- Where the four leads leave a small stepper, something must seal the opening, save the insulation from the metal edge and keep a pull off the solder joints.
- Leads: 1.3 mm diameter, side by side at 1.5 mm pitch, soldered 10.7 mm from the motor's axis, 1.15 mm above the cap's floor.
- The cap's wall runs from 12.7 to 14 mm from the axis. The space between its floor and the stator is 5.3 mm high. The wall's opening is cast to suit this part, up to 12 mm wide, and is open toward the stator until the cap goes on. For the casting's draft each of its sides leans out by 3°, so that it widens from the cap's floor toward the stator.
- A bench lies 21.8 mm from the axis on this side, and the leads must bend before it.
- The motor gets up to 80 °C hot.
- 5,000 a year.

Rubber can grip the leads and seal the wall at once, and EPDM bears the motor's heat. It is moulded and drawn off along the lead holes.

The body is a dovetail: at the cap's floor it is 9.4 mm wide at the wall's inner face and 8 mm at the outer. A pull on the leads wedges it tighter into the opening. Its sides lean out by the opening's 3°, which adds 0.28 mm a side at the stator; upright sides would leave slits of that width there. It fills the full 5.3 mm between floor and stator, so the cap shuts it in when it goes on.

Each lead has a round hole of its own, at the leads' 1.5 mm pitch. One flat slot would leave up to 0.4 mm² open between each two neighbouring leads. A hole is 1.05 mm wide against the lead's 1.3 mm, so the rubber is stretched by 0.25 mm, closes round the lead and holds it by friction. Together the leads push 1.8 mm² of rubber aside, which presses the body against the opening. With 0.85 mm of rubber below them, the holes' middles lie 1.4 mm above the floor, nearly level with the solder joints, and the leads run in almost straight.

Outside, a plain nose of the outer width stands 2.5 mm out of the wall and keeps the bend off the metal edge. It leaves 5.3 mm to the bench for the leads to turn.

CAD program (CadQuery, mm):

```python
"""Lead grommet. Grips the four leads, and keeps a pull off their solder pads."""

import math

import cadquery as cq

MOTOR_W = 28
CAP_L = 6.5
CAP_ROOM = 12.7
CAP_FLOOR = 1.2
REAR_POCKET = CAP_L - CAP_FLOOR
DRAFT_OUT = 3  # of the opening's sides
LEAD_D = 1.3
LEAD_PITCH = 1.5
GROMMET_W, GROMMET_FLARE, GROMMET_OUT = 8, 0.7, 2.5
LEAD_GRIP, GROMMET_WALL = 0.25, 0.85  # each hole is so much narrower than its lead; the rubber under it
GROMMET_HOLE_Z = CAP_FLOOR + GROMMET_WALL + (LEAD_D - LEAD_GRIP) / 2


def grommet_plan(reach, lean=0):
    """A dovetail in the cap's wall, so that a pull on the leads wedges it."""
    half = GROMMET_W / 2
    slope = GROMMET_FLARE / (MOTOR_W / 2 - CAP_ROOM)
    flare_lean = lean * math.hypot(1, slope)  # the flared sides move out by lean, square to themselves
    wide = half + GROMMET_FLARE + flare_lean
    neck = MOTOR_W / 2 + (flare_lean - lean) / slope
    half += lean
    return [(-wide, CAP_ROOM), (wide, CAP_ROOM), (half, neck), (half, reach), (-half, reach), (-half, neck)]


# the sides lean out with the opening's; both ends are upright
reach = MOTOR_W / 2 + GROMMET_OUT
lean = REAR_POCKET * math.tan(math.radians(DRAFT_OUT))
grommet = (
    cq.Workplane("XY")
    .polyline(grommet_plan(reach)).close()
    .workplane(offset=REAR_POCKET)
    .polyline(grommet_plan(reach, lean)).close()
    .loft(ruled=True)
)

lead_holes = (
    cq.Workplane("XZ", origin=(0, CAP_ROOM, GROMMET_HOLE_Z - CAP_FLOOR))
    .rarray(LEAD_PITCH, 1, 4, 1)
    .circle((LEAD_D - LEAD_GRIP) / 2)
    .extrude(-MOTOR_W / 2)
)

result = grommet.cut(lead_holes)
```
